- Job: pass a coil spring's force to the toe of a lighter's flint lever, and hold the lever when it is drawn back.
- Datum: spring seat, on the bore's axis; x forward, z up, mm.
- Bore: Ø3.2, blind.
- Spring: Ø3 outside, Ø2 inside, 15 free, 2.8 N/mm; 12 to 13 N wanted with a new flint.
- Lever: pivot at x 2.2, z 17.5. Hard steel toe, 0.91 thick, end radius 0.5, 3.6 from the pivot.
- Toe centre: x −0.2 with a new flint, its underside at z 14.3; x −1.2 with a worn one; x 1.6 when drawn back, where it must stay.
- The toe slides across the top under load at every reload.
- Greased, petrol vapour. 2,000 a year.

The top does two jobs. A flat crown of 1.6 carries the toe with a new flint. Round it a 30° cone falls away to the full diameter. When the lever is drawn back the toe slides onto the cone, whose thrust leans forward past the pivot and holds the lever there.

That thrust also pushes the plunger sideways with about 14 × tan 30° = 8 N. The body is therefore 3.1 in diameter, with a straight guide longer than that.

From crown to spring is 3.8, which leaves the spring 10.5 long and gives 2.8 × 4.5 = 12.6 N. A 1.8 spigot, 2 long, centres the spring.

The spigot starts at the body's underside, 3.8 below the crown, so that the cone meets the crown at 1.6. If its cylinder ran on up through the body to the top, it would stand 0.1 outside the crown all round and leave an upright step 0.1 × tan 30° = 0.06 high, on which the toe would catch at every reload.

The toe rubs on a narrow edge, so I turn it from 420 stainless and harden it to about 50 HRC.

The part in FreeCAD (millimetres):

```python
"""Plunger. Its origin is the middle of the crown, 14.3 above the spring seat with a new flint; z up."""

from math import radians, tan

import FreeCAD as App
import Part
from FreeCAD import Vector

PLUNGER_D = 3.1
PLUNGER_H = 3.8
SPIGOT_D = 1.8
SPIGOT_H = 2
CROWN_D, CROWN_ANGLE = 1.6, 30  # flat top of the plunger; on the cone round it the toe holds the lever back


def plunger_profile():
    """Crown, cone and body, from the top down."""
    return [(CROWN_D, 0), (PLUNGER_D, (CROWN_D - PLUNGER_D) / 2 * tan(radians(CROWN_ANGLE))), (PLUNGER_D, -PLUNGER_H)]


def turned(*profile):
    """A solid of revolution about z from its (diameter, z) corners."""
    points = [Vector(d / 2, 0, z) for d, z in profile]
    face = Part.Face(Part.makePolygon(points + points[:1]))
    return face.revolve(Vector(0, 0, 0), Vector(0, 0, 1), 360)


# The spigot starts at the body's underside, so that it leaves no step round the crown
spigot = Part.makeCylinder(SPIGOT_D / 2, SPIGOT_H, Vector(0, 0, -PLUNGER_H), Vector(0, 0, -1))
plunger = turned((0, 0), *plunger_profile(), (0, -PLUNGER_H)).fuse(spigot)

result = plunger
Part.show(result)
```
